- Hinge pin for one finger of a small air gripper.
- Datum: the middle plane of the aluminium body, which is 10 mm thick.
- Two cheeks, from 2 to 5 mm either side of the datum, have 2.0 mm holes in line, countersunk to 2.4 mm at the outer faces.
- The finger between them is 3.92 mm wide, with a hardened 2.03 mm bore. It must swing freely through 20°, up to 180 times a minute, in grease.
- Nothing may stand out of the body's faces, and the pin must not creep out.
- It is fitted from one side, through the finger.
- Load: about 10 N across the pin.
- 24,000 a year.

Wear decides here, not strength: 10 N over two 1.98 mm sections is under 2 MPa in shear. I use stainless 420 wire, cut and chamfered in a header, then hardened and ground.

The pin must pass the finger freely and still hold in the body, so it has two diameters. Most of it is 1.98 mm, which slips through both cheeks and leaves the finger 0.05 mm of play. The last 2.5 mm is 2.025 mm, 0.025 tight in the near cheek only. A short cone leads it in, and the thick end stops short of the finger.

At 9.8 mm long it lies 0.1 mm below each face. A 0.3 mm chamfer helps the thin end to find the holes.

CAD program (build123d, mm):

```python
"""Pivot pin. Origin: its middle, the pressed end toward +z."""

from build123d import *

EDGE = 0.2
PIN_PRESS = 0.025  # interference of the pivot pins
PIN_HOLE_D = 2
PIN_L, PIN_CHAMFER = 9.8, 0.3
PIN_D, PIN_HEAD_D, PIN_HEAD_L = PIN_HOLE_D - 0.02, PIN_HOLE_D + PIN_PRESS, 2.5  # slips in until its head is pressed


def half_section(outline):
    """The face that is revolved about Z, from (diameter, z) corners."""
    with BuildSketch(Plane.XZ) as section:
        with BuildLine():
            Polyline([(d / 2, z) for d, z in outline], close=True)
        make_face()
    return section.sketch


end = PIN_L / 2
with BuildPart() as pin:
    revolve(half_section([
        (0, -end), (PIN_D - 2 * PIN_CHAMFER, -end), (PIN_D, PIN_CHAMFER - end), (PIN_D, end - PIN_HEAD_L - EDGE),
        (PIN_HEAD_D, end - PIN_HEAD_L), (PIN_HEAD_D, end - PIN_CHAMFER), (PIN_D - 2 * PIN_CHAMFER, end), (0, end),
    ]), Axis.Z)

result = pin.part
```
